One pin joins two levers to the arm of the drive ring in a ferrule crimper, and turning it in the levers must shift the ring's eye by up to 0.3 mm either way, to set how far the jaws close. Measured from the outer face of the near lever, from which side it is fitted, it passes that lever's 9.00 mm hole from 0 to 3 mm, the ring's 8.00 mm eye from 3.05 to 9.05 mm, the far lever's 7.00 mm hole from 9.1 to 12.1 mm and a setting disc from 12.1 to 13.62 mm, which must hold it against turning, and a size 5 DIN 6799 clip follows. It pulls the ring with 5.8 kN and rocks 60° in the eye, 25 times a minute, oiled daily; cheek and guard leave 1.6 mm outside the near lever, 4.8 mm outside the far, and 1,000 are needed yearly.

Setting and pulling are combined in one eccentric pin. The part in the ring's eye is 7.97 mm in diameter and stands 0.3 mm off the axis of the two lever journals, which are 8.97 and 6.97 mm.

The diameters fall from the head to the far end, so the pin goes in from one side. Even with its offset, the eccentric reaches only 4.285 mm from the journals' axis and passes the near lever's 4.5 mm radius.

I turn it from 42CrMo4, with the eccentric in offset jaws, then harden it to 48 HRC and grind it. The eye rocks on it at 5,800 / (7.97 × 6) = 121 MPa. The smaller journal carries half the load in shear, 2,900 / 38.2 = 76 MPa.

Flats 5.5 mm apart start at the far lever's outer face and give the disc its grip. The clip's groove starts 0.2 mm past the disc and is 0.05 mm wider than the clip, which leaves 0.25 mm of end play. The head is 1.2 mm thick, so even with that play it clears the cheek, and has a shallow undercut where the grinding wheel runs out.

The part in build123d (millimetres):

```python
"""Drive pin."""

from build123d import *

SMALL_CLIP = 5
PIN_PLAY = 0.03
EDGE = 0.3
LINK_T, LINK_GAP, SIDE_T = 6, 6.1, 3
SIDE_IN = LINK_GAP / 2
SIDE_OUT = SIDE_IN + SIDE_T
DRIVE_PIN_D = 8
PIN_HEAD_T, PIN_HEAD_RIM, PIN_END, PIN_END_PLAY, CLIP_GROOVE_W = 1.2, 1.25, 1.2, 0.2, 0.75
UNDERCUT_W, UNDERCUT = 0.8, 0.15  # the grinding wheel runs out under the head
THROW, NEAR_JOURNAL_D, FAR_JOURNAL_D, PIN_FLATS = 0.3, 9, 7, 5.5
DISC_T = 1.52
JOURNAL = Vector(-THROW, 0)
DRIVE_PIN_SIZES = (FAR_JOURNAL_D, 2 * SIDE_OUT + DISC_T, SMALL_CLIP)
DRIVE_PIN_STEPS = [(NEAR_JOURNAL_D, Vector(), SIDE_T), (DRIVE_PIN_D, -JOURNAL, SIDE_OUT + LINK_T / 2)]  # hole, centre and reach from the head
UP = (Align.CENTER, Align.CENTER, Align.MIN)
DOWN = (Align.CENTER, Align.CENTER, Align.MAX)


def ring(outside, bore, length, align=UP):
    with BuildPart(mode=Mode.PRIVATE) as part:
        Cylinder(outside / 2, length, align=align)
        Hole(bore / 2)
    return part.part


def pin_length(grip):
    return grip + PIN_END_PLAY + CLIP_GROOVE_W + PIN_END


def headed_pin(d, grip, clip, steps=()):
    """The head stands on z = 0, with any thicker steps under it; the groove for a DIN 6799 clip lies past the grip."""
    steps = [*steps, (d, Vector(), pin_length(grip))]
    neck = steps[0][0]
    with BuildPart(mode=Mode.PRIVATE) as part:
        Cylinder(neck / 2 + PIN_HEAD_RIM, PIN_HEAD_T, align=UP)
        for hole, centre, reach in steps:
            with Locations(centre):
                Cylinder((hole - PIN_PLAY) / 2, reach, align=DOWN)
        ends = part.edges().filter_by(GeomType.CIRCLE).sort_by(Axis.Z)
        chamfer([ends[0], ends[-1]], EDGE)
        add(ring(neck, neck - 2 * UNDERCUT, UNDERCUT_W, DOWN), mode=Mode.SUBTRACT)
        with Locations((0, 0, -grip - PIN_END_PLAY)):
            add(ring(d, clip, CLIP_GROOVE_W, DOWN), mode=Mode.SUBTRACT)
    return part.part


with BuildPart() as part:
    add(headed_pin(*DRIVE_PIN_SIZES, DRIVE_PIN_STEPS))
    with Locations((0, 0, -2 * SIDE_OUT)), GridLocations(PIN_FLATS + FAR_JOURNAL_D, 0, 2, 1):  # flats for the setting disc
        Box(FAR_JOURNAL_D, FAR_JOURNAL_D, FAR_JOURNAL_D, align=DOWN, mode=Mode.SUBTRACT)

result = part.part
```
